The encoder at the tail of a servo actuator needs a removable, sealed cover.

Take the brake housing's rear mounting face as datum. It lies in a recess 84 mm across and 1 mm deep, with four M3 threads at 39 mm radius, 45° and every 90°. The face is flat between 34 and 37 mm radius for a seal.

The encoder is 50 mm across and fills the space from 7 to 39 mm behind the face. Its side plug reaches 30.6 mm from the axis, and a 4 mm cable runs beside it. Two feet of its spring plate are screwed to the face, at 90° and 270°, and reach 31.4 mm from the axis.

No working load passes through the cover, but fitters will stand the whole actuator on it, 7.35 kg and 235 mm tall. It must keep out dust and splashes to IP64 and come off with a plain hexagon key. Keep within 100 mm diameter and 60 mm depth. Yearly need: 400.

A plain turned cup does this job. I cut it from 6061 bar and anodise it; at 400 a year there is no drawing tool to pay for.

The inside is 64 mm across, so the spring plate's feet clear the wall by 32 - 31.4 = 0.6 mm and the plug's corner by 32 - 30.6 = 1.4 mm. The wall is 2 mm and the floor 3 mm. At 47 mm overall, the floor stays 5 mm from the encoder. Standing the actuator on it puts only about 72 N through the wall. It tips easily, though: the foot is 66.4 mm across inside its chamfer, so a push of 72 x 33.2 / 235 = 10 N at the top starts it over. Fitters must keep a hand on it or stand it in a fixture.

The flange is 83.9 mm across, a loose fit in the recess, and 4 mm thick. Its size follows from the screws: M3 heads at 39 mm radius reach 41.75 mm, just inside the rim, and clear the 68 mm body by 2.2 mm.

An O-ring groove, 2 wide and 1.15 deep, runs at 35.5 mm radius. It lies inside the screw holes, so these need no seals of their own.

The model, in OpenSCAD:

```openscad
// Encoder cap. It stands on its floor at z = 0, open end up; its flange meets the housing's mounting face at z = 47.

$fn = 192;

EDGE = 0.3;
CLEAR_3 = 3.4;
GROOVE_W = 2;
GROOVE_DEPTH = 1.15;
CAP_H = 47;
CAP_D = 68;
CAP_WALL = 2;
CAP_FLOOR = 3;
CAP_CHAMFER = 0.8;
CAP_FLANGE_D = 84;
CAP_FLANGE_T = 4;
CAP_GROOVE_R = 35.5;
CAP_SCREW_R = 39;
CAP_SCREW_ANGLES = [45, 135, 225, 315];

eps = 0.01;

// The section that the cap is revolved from.
module half_section() {
    r = CAP_D / 2;
    bore_r = r - CAP_WALL;
    flange_r = (CAP_FLANGE_D - 0.1) / 2;
    flange_z = CAP_H - CAP_FLANGE_T;
    rim = 0.5;

    polygon([
        // outside
        [0, 0],
        [r - CAP_CHAMFER, 0],
        [r, CAP_CHAMFER],
        [r, flange_z],
        [flange_r - EDGE, flange_z],
        [flange_r, flange_z + EDGE],
        [flange_r, CAP_H - rim],
        [flange_r - rim, CAP_H],
        // inside
        [bore_r + EDGE, CAP_H],
        [bore_r, CAP_H - EDGE],
        [bore_r, CAP_FLOOR],
        [0, CAP_FLOOR]
    ]);
}

// A groove around the axis, from z = 0 up.
module groove(r, width, depth) {
    rotate_extrude()
        translate([r - width / 2, 0])
            square([width, depth]);
}

difference() {
    rotate_extrude()
        half_section();

    translate([0, 0, CAP_H - GROOVE_DEPTH])
        groove(CAP_GROOVE_R, GROOVE_W, GROOVE_DEPTH + eps);

    for (a = CAP_SCREW_ANGLES)
        rotate([0, 0, a])
            translate([CAP_SCREW_R, 0, CAP_H - CAP_FLANGE_T - eps])
                cylinder(d = CLEAR_3, h = CAP_FLANGE_T + 2 * eps);
}
```
